In an air actuator a rack slides 72 mm on the end of a piston shaft, and something must stop it from turning about that shaft. Your part is the fixed rail for it, parallel to the shaft and 34 mm away.

Measure forward from the inner face of the housing's rear wall. The wall has a 5.5 mm hole on the rail's axis, open to a screwdriver from behind. From 114 mm on, the front wall has an 8.1 mm bore; at 130 mm it widens to 10 mm and runs out to the front, the only way in. The rack's 8.5 mm hole works between 12 and 100 mm.

In service the load is small. At assembly a nut on the piston shaft is tightened to 8 N m, and all of that may reach the rail. It runs in grease, at up to 150 °C in a bake. 400 a year.

A plain round bar does this: 8 mm in diameter, so it slides in from the front, fits the 8.1 mm bore and leaves the rack 0.25 mm all round.

It is 126 mm long. The rear end butts on the rear wall, and the front end sits 12 mm deep in the bore, so it is held at both ends. A blind M5 thread in the rear end, 10.5 mm deep, takes one screw through the wall, which pulls the bar tight against it.

Left to itself, the bar would turn with that screw. At a friction of 0.15 the thread drags it round with 0.52 N m for each kN of pull, and its end face, which bears on a ring from 5.5 to 7 mm, resists with only 0.47 N m. So the front end has a screwdriver slot 1.6 mm wide and 2 mm deep, to hold it by through the 10 mm bore.

The nut is the worst case: 8 N m at 34 mm is 235 N. In the middle of the 114 mm span that bends the bar to 235 x 114 / 4 / 50 = 133 MPa, which 303 bears without taking a set. This steel also cuts freely and doesn't rust under the grease. Turning, one chamfer, a tapped hole and that slot finish it.

The part in CadQuery (millimetres):

```python
"""Guide bar."""

import math
import cadquery as cq

EDGE = 0.5
TAPPED = {3: (8, 10), 4: (8, 10.5), 5: (10.5, 13), 8: (14, 16)}  # blind holes: depth of thread, depth drilled
PITCH = {2: 0.4, 3: 0.5, 4: 0.7, 5: 0.8, 8: 1.25, 9.73: 0.907, 10: 1.5, 16: 1.5}
BAR_D = 8
BAR_L = 126
SLOT_W, SLOT_DEPTH = 1.6, 2  # in the front end: a screwdriver holds the bar while its screw is tightened


def tapped(d):
    """A blind tapped hole down from the origin, ending in the drill's point."""
    thread, depth = TAPPED[d]
    drill = round(d - PITCH[d], 1)
    point = drill / 2 * math.tan(math.radians(20))
    return (
        cq.Workplane("XZ")
        .polyline([
            (0, 0),
            (d / 2, 0),
            (d / 2, -thread),
            (drill / 2, -thread),
            (drill / 2, -depth),
            (0, -depth - point),
        ])
        .close()
        .revolve(360, (0, 0, 0), (0, 1, 0))
    )


bar = (
    cq.Workplane("XY")
    .circle(BAR_D / 2)
    .extrude(-BAR_L)
    .faces(">Z")
    .edges()
    .chamfer(EDGE)
    .cut(tapped(5))
    .cut(cq.Workplane("XY", origin=(0, 0, -BAR_L)).box(SLOT_W, 2 * BAR_D, 2 * SLOT_DEPTH))
)

result = bar
```
